We need 50 a year of the part that holds the main switch, fuse, charging socket and two cooling fans at the back of an indoor service robot. It stands on a level deck, held by three M4 screws from below at x -50, 0 and 50 mm, 151 mm behind the robot's axis; the rear cover's inner wall is about 195 mm behind the axis at deck level and 178 mm at 98 mm up. The cover has a service window 124 mm wide centred 27 mm above the deck, and vents 120 mm wide centred 98 mm up. The switch needs a 23 mm hole, the fuse holder 15 mm and the socket 16 mm; the fans are 60 mm square with screws on a 50 mm square, and a hand may push plug or switch with 50 N.

The cover slopes forward by about 10 degrees, so the panel leans 13 degrees and the middle of its face stays some 19 to 25 mm inside the cover all the way up.

It is one L of 2.28 mm DC01 steel, laser-cut, bent and zinc plated. Pushing the plug with 50 N, 28 mm up, puts 1.4 N m on the 140 mm wide bend: about 12 MPa.

Switch, fuse and socket share a row 28 mm up at 40 mm pitch, in line with the service window. The fans sit side by side 98 mm up, 68 mm apart, which leaves 8 mm between their frames. Clinch nuts in the foot take the deck's screws from below, and more of them hold the fans, so none of these screws needs a loose nut.

CAD program (FreeCAD, mm):

```python
"""Rear panel. z = 0 is the floor, and the deck's top is at z = 235.39; x = y = 0 is the robot's axis, and +y points to the rear."""

import math
import FreeCAD as App
import Part
from FreeCAD import Vector

STEEL_T = 2.28
ALU_T = 3.04
CLINCH = {4: (5.4, 7.9), 5: (6.4, 8.7)}  # clinch nuts: hole, body
FRONT_CASTOR = (75, 58, 18, 100, 25, 10)
BASE_Z, BASE_T = FRONT_CASTOR[3], 6.35
BASE_TOP = BASE_Z + BASE_T
POST_L = 126
DECK_Z = BASE_TOP + POST_L
DECK_TOP = DECK_Z + ALU_T
PANEL_Y, PANEL_LEAN, PANEL_W, PANEL_H, PANEL_FOOT, PANEL_ROW, PANEL_PITCH = 176, 13, 140, 134, 36, 28, 40
FAN_HOLES = 50
FAN_BORE = 57
FAN_X = 34
FAN_UP = 98
LEFT = Vector(-1, 0, 0)
SIDES = (-1, 1)


def sin(angle):
    return math.sin(math.radians(angle))


def cos(angle):
    return math.cos(math.radians(angle))


def tan(angle):
    return math.tan(math.radians(angle))


def pos(x, y, z):
    return App.Placement(Vector(x, y, z), App.Rotation())


def seat(origin, out, x_dir):
    """A place whose z points out of the face that a part sits on."""
    return App.Placement(origin, App.Rotation(x_dir, out.cross(x_dir), out, "ZXY"))


def grid(width, length):
    return [(s * width / 2, t * length / 2) for s in SIDES for t in SIDES]


def drill(places, d, depth):
    """Cutters for holes from each place down its z, 1 mm over at both ends."""
    cutters = []
    for place in places:
        cutter = Part.makeCylinder(d / 2, depth + 2, Vector(0, 0, -depth - 1))
        cutter.Placement = place
        cutters.append(cutter)
    return cutters


PANEL = seat(Vector(0, PANEL_Y, DECK_TOP), Vector(0, cos(PANEL_LEAN), sin(PANEL_LEAN)), LEFT)
SWITCH, FUSE, SOCKET = [PANEL * pos(k * PANEL_PITCH, PANEL_ROW, 0) for k in (-1, 0, 1)]
FANS = [PANEL * pos(s * FAN_X, FAN_UP, 0) for s in SIDES]
PANEL_FEET = [(k * 50, PANEL_Y - PANEL_FOOT + 11) for k in (-1, 0, 1)]

h = STEEL_T / 2
start = PANEL.multVec(Vector(0, 0, -h))
knee_y = start.y - (DECK_TOP + h - start.z) * tan(PANEL_LEAN)

# The bend, from the foot's underside round to the leaning back
inner_r, outer_r = STEEL_T, 2 * STEEL_T
bend_r = STEEL_T + h
bend_y = knee_y - bend_r * tan((90 + PANEL_LEAN) / 2)
bend_z = DECK_TOP + h + bend_r


def on_bend(radius, angle):
    return Vector(-PANEL_W / 2, bend_y + radius * cos(angle), bend_z + radius * sin(angle))


middle = (PANEL_LEAN - 90) / 2
outer = [on_bend(outer_r, a) for a in (-90, middle, PANEL_LEAN)]
inner = [on_bend(inner_r, a) for a in (PANEL_LEAN, middle, -90)]
foot_bottom = Vector(-PANEL_W / 2, PANEL_Y - PANEL_FOOT, DECK_TOP)
foot_top = foot_bottom + Vector(0, 0, STEEL_T)
top_back = PANEL.multVec(Vector(PANEL_W / 2, PANEL_H, 0))
top_front = PANEL.multVec(Vector(PANEL_W / 2, PANEL_H, -STEEL_T))

section = Part.Wire([
    Part.LineSegment(foot_bottom, outer[0]).toShape(),
    Part.Arc(*outer).toShape(),
    Part.LineSegment(outer[2], top_back).toShape(),
    Part.LineSegment(top_back, top_front).toShape(),
    Part.LineSegment(top_front, inner[0]).toShape(),
    Part.Arc(*inner).toShape(),
    Part.LineSegment(inner[2], foot_top).toShape(),
    Part.LineSegment(foot_top, foot_bottom).toShape(),
])
panel = Part.Face(section).extrude(Vector(PANEL_W, 0, 0))
corners = [e for e in panel.Edges if abs(e.Length - STEEL_T) < 0.01 and e.CenterOfMass.z > DECK_TOP + 100]
panel = panel.makeFillet(5, corners)

holes = drill([pos(x, y, DECK_TOP + STEEL_T) for x, y in PANEL_FEET], CLINCH[4][0], STEEL_T)
for place, d in ((SWITCH, 23), (FUSE, 15.2), (SOCKET, 16.2)):
    holes += drill([place], d, STEEL_T)
for fan in FANS:
    holes += drill([fan], FAN_BORE - 2, STEEL_T)
    holes += drill([fan * pos(x, y, 0) for x, y in grid(FAN_HOLES, FAN_HOLES)], CLINCH[4][0], STEEL_T)

result = panel.cut(holes)
Part.show(result)
```
